- Closes the outer end of a drone's right wing and holds the outer end of the aileron's hinge pin.
- Datum: trailing edge in the joint plane; distances outboard, forward and up.
- Wing section there: chord 156 mm, 17.5 mm above the chord and 7.5 mm below. The skins are 1 mm thick and end at the joint plane; inside them there is room from the nose back to 62 mm forward.
- A 16 mm carbon tube, 95 mm forward and 5.5 mm up, stands 12 mm out of the joint.
- The hinge pin, 3 mm in diameter and 480 mm long, lies 51.8 mm forward and 4.1 mm up. It ends 20 mm outboard and must be fitted from outside after the wing is closed.
- Loads: about 13 N of lift and 10 N from the pin.
- At most 100 mm outboard.
- 100 a year, outdoors.

Loads of 10 to 13 N are small, so fit and assembly shape this part. Powder-printed PA12 gives a double-curved outside, a spigot and bores in one piece, without a mould for 100 a year.

An 8 mm spigot enters the skins with 0.1 to 0.2 mm for glue at the joint and stops at 62 mm, clear of the aileron. The spigot is straight and the wing widens inboard, so the gap at the nose grows to about 1 mm at the spigot's inner end; thickened epoxy fills it. The tube's bore is 16.3 mm and runs 14 mm past the joint, 2 mm deeper than the tube reaches, so the tip always closes.

Outboard, the section shrinks from 156 to 124 mm chord over 45 mm and rises 25 mm. The rise solves the pin: its 3.2 mm hole runs straight out and breaks through the underside where the tip turns up, just beyond the pin's end. The pin slides in from there. Its hole stays open, so a drop of epoxy behind the pin's end must keep it from sliding out.

Two slots lighten the root: 30 × 15 mm ahead of the tube and 16 × 12 mm behind it.

CAD program (FreeCAD, mm):

```python
"""Right tip. x runs outboard from the drone's middle, so the joint plane is at x = 1455; y runs rearward from the trailing edge, so places forward of it are negative; z is up."""

import math
import FreeCAD as App
import Part
from FreeCAD import Vector

BOND = 0.1  # glue line under a formed shell
ROOT_X = 150
TIP_X = 1455
ROOT_CHORD, TIP_CHORD = 300, 156
CREST, HEIGHT_OVER, HEIGHT_UNDER = 0.32, 0.112, 0.048  # shares of the chord
SKIN = 1
WEDGE, EDGE = 62, 0.8  # the last 62 of every section are flat; half thickness of the trailing edge
WEDGE_HALF, WEDGE_DROOP = 8, 4.5  # degrees
HINGE_HOLE = 3.2  # for a 3 mm pin
HINGE = 52
TIP = [(1455, 156, 1, 0), (1467, 154, 0.96, 1), (1480, 149, 0.8, 6), (1491, 140, 0.55, 14), (1500, 124, 0.2, 25)]  # x, chord, thickness share, rise
REAR = (-95, 5.5)
REAR_D = 16
SPIGOT = 8


def faired(rows, at):
    """The row at that station, on smooth curves that never overshoot the given rows."""
    k = max([0] + [i for i in range(len(rows) - 1) if rows[i][0] <= at])
    rate = lambda i, c: (rows[i + 1][c] - rows[i][c]) / (rows[i + 1][0] - rows[i][0])

    def slope(i, c):
        p, q = rate(max(i - 1, 0), c), rate(min(i, len(rows) - 2), c)
        return 2 * p * q / (p + q) if p * q > 0 else 0

    h = rows[k + 1][0] - rows[k][0]
    t = min(max((at - rows[k][0]) / h, 0), 1)
    beyond = at - rows[k][0] - t * h
    return [(1 + 2 * t) * (1 - t) ** 2 * rows[k][c] + t * t * (3 - 2 * t) * rows[k + 1][c]
            + h * t * (1 - t) * ((1 - t) * slope(k, c) - t * slope(k + 1, c)) + beyond * slope(k + (beyond > 0), c)
            for c in range(1, len(rows[0]))]


def chord(x):
    return ROOT_CHORD + (TIP_CHORD - ROOT_CHORD) * (x - ROOT_X) / (TIP_X - ROOT_X)


FOIL_POINTS = {0: 0, 0.15: 2, 0.3: 4.5, 0.45: 8, 0.6: 12.5, 0.75: 18, 0.9: 25, 1.1: 37, 1.3: 53, 1.5: 69, 1.75: 89, 2: 109}  # t: run of the spline


def foil_side(length, high, angle, wall=0):
    """One side of an aerofoil as (y, z), wall under the outside: a NACA four-digit nose, a fair curve, then the flat wedge."""
    crest, slope, side = length * (CREST - 1), math.tan(math.radians(angle)), math.copysign(1, high)

    def point(t):
        if t <= 1:
            s = 0.3 * t * t
            return Vector(-length + length * CREST * t * t, abs(high) * (2.969 * 0.3 ** 0.5 * t - 1.26 * s - 3.516 * s ** 2 + 2.843 * s ** 3 - 1.015 * s ** 4), 0)
        t, run = t - 1, -WEDGE - crest
        return Vector(crest + run * t, abs(high) + (EDGE + WEDGE * slope - abs(high)) * t * t * (3 - 2 * t) + run * slope * t * t * (1 - t), 0)

    points = []
    for t in FOIL_POINTS:
        if t:
            along = point(t + 0.0001) - point(t - 0.0001)
            along.normalize()
            points.append(point(t) + Vector(along.y, -along.x, 0) * wall)
        else:
            points.append(Vector(-length + wall, 0, 0))
    edge = EDGE - wall * math.hypot(1, slope)
    return [(p.x, side * p.y) for p in points] + [(min(0, edge / slope), side * max(0, edge))]


def wing_side(x, side, wall=0):
    return foil_side(chord(x), chord(x) * (HEIGHT_OVER if side > 0 else -HEIGHT_UNDER), WEDGE_HALF + side * WEDGE_DROOP, wall)


def foil_edges(x, side):
    """The curve and the flat of one side, in the plane at x."""
    points = [Vector(x, y, z) for y, z in side]
    curve = Part.BSplineCurve()
    curve.interpolate(Points=points[:-1], Parameters=[float(run) for run in FOIL_POINTS.values()])
    return [curve.toShape(), Part.makeLine(points[-2], points[-1])]


def foil_wire(x, one, other):
    """The outline between two sides that meet at the nose, closed at the trailing edge."""
    end = Part.makeLine(Vector(x, *one[-1]), Vector(x, *other[-1]))
    return Part.Wire(foil_edges(x, one) + [end] + foil_edges(x, other)[::-1])


def cut_short(side, y):
    """A side whose flat ends at y."""
    (y0, z0), (y1, z1) = side[-2:]
    return side[:-1] + [(y, z0 + (z1 - z0) * (y - y0) / (y1 - y0))]


def core_wire(x, wall, end):
    """What fits between two skins."""
    return foil_wire(x, *[cut_short(wing_side(x, side, wall), end) for side in (1, -1)])


DROOP = math.radians(WEDGE_DROOP)
AILERON_HINGE = (-HINGE * math.cos(DROOP), HINGE * math.sin(DROOP))


def tip_wire(x, length, share, rise):
    return foil_wire(x, *[[(y * length / TIP_CHORD, z * share + side * 0.4 * (1 - share) * (y > -TIP_CHORD) + rise) for y, z in wing_side(TIP_X, side)] for side in (1, -1)])


def slot(x, y, z, length, width, depth):
    """A slot along y, from the plane at x outboard."""
    r = width / 2
    a = length / 2 - r
    p1, p2 = Vector(x, y - a, z + r), Vector(x, y + a, z + r)
    p3, p4 = Vector(x, y + a, z - r), Vector(x, y - a, z - r)
    outline = Part.Wire([
        Part.makeLine(p1, p2),
        Part.Arc(p2, Vector(x, y + a + r, z), p3).toShape(),
        Part.makeLine(p3, p4),
        Part.Arc(p4, Vector(x, y - a - r, z), p1).toShape(),
    ])
    return Part.Face(outline).extrude(Vector(depth, 0, 0))


def make_right_tip():
    along_x = Vector(1, 0, 0)
    sections = [tip_wire(x, *faired(TIP, x)) for x in range(TIP_X, TIP[-1][0] + 1, 5)]
    tip = Part.makeLoft(sections, True, False, False, 8)
    spigot = Part.Face(core_wire(TIP_X, SKIN + BOND, -WEDGE)).extrude(Vector(-SPIGOT, 0, 0))
    tip = tip.fuse(spigot)

    start, depth = TIP_X - SPIGOT, SPIGOT + 14
    return tip.cut([
        Part.makeCylinder(REAR_D / 2 + 0.15, depth, Vector(start, *REAR), along_x),
        slot(start, -122, 4.5, 30, 15, depth),
        slot(start, -75, 5, 16, 12, depth),
        Part.makeCylinder(HINGE_HOLE / 2, 60, Vector(TIP_X, *AILERON_HINGE), along_x),
    ])


result = make_right_tip()
Part.show(result)
```
